Part of a machine cabinet's roof is still open and must be closed against dust. The cabinet is 410 mm wide. Its two side walls fold inward at the top into 38 mm ledges, whose upper faces lie 2 mm below the finished roof and whose outer bends have a 4 mm radius. Lengthwise, the opening runs from a neighbouring roof sheet that ends at 299.5 mm to an upright partition at 593 mm, which rises flush with the roof. Nothing is mounted here, though someone may lean on it with 150 N. The whole cabinet is painted in one piece. Make 200 a year.

A flat sheet is enough, because the ledges already stiffen the two edges that lie on them. I use 2 mm DC01, which brings the top flush with the partition and welds to the walls before coating. There is nothing to bend or drill, so the laser cuts the whole shape, and only the edges are then broken by hand.

It is 398 mm wide, 6 mm short of the wall's outer face on each side. The edge then rests on the flat of the ledge, beyond the bend, and leaves a step for the weld.

Its length is 292.5 mm. It butts against the partition and leaves 1 mm to the next roof sheet, so a small error in either doesn't force them apart. Left open, that gap would let dust in over the 334 mm between the ledges, and the butt joint alone isn't tight either. So both seams are welded shut from wall to wall before the cabinet is painted. The weld's filler bridges 1 mm in sheet of this thickness, and the seams are tacked first and then closed in short runs, so that the sheet warps little.

Between the ledges it spans 334 mm. Taken as freely supported, 150 N in the middle gives 150 × 334 / 4 / 195 = 64 MPa.

The model, in CadQuery:

```python
"""Middle top."""

import cadquery as cq

SHEET = 2
CABINET_W = 410
PARTITION_X = 593
TOP_SEAM = 300


def span(width):
    return (-width / 2, width / 2)


x = (TOP_SEAM + 0.5, PARTITION_X)  # the seams at both ends are welded shut before painting
y = span(CABINET_W - 12)
thickness = SHEET
radius = 1

result = (
    cq.Workplane("XY")
    .center(sum(x) / 2, sum(y) / 2)
    .rect(x[1] - x[0], y[1] - y[0])
    .extrude(thickness)
    .edges("|Z")
    .fillet(radius)
)
```
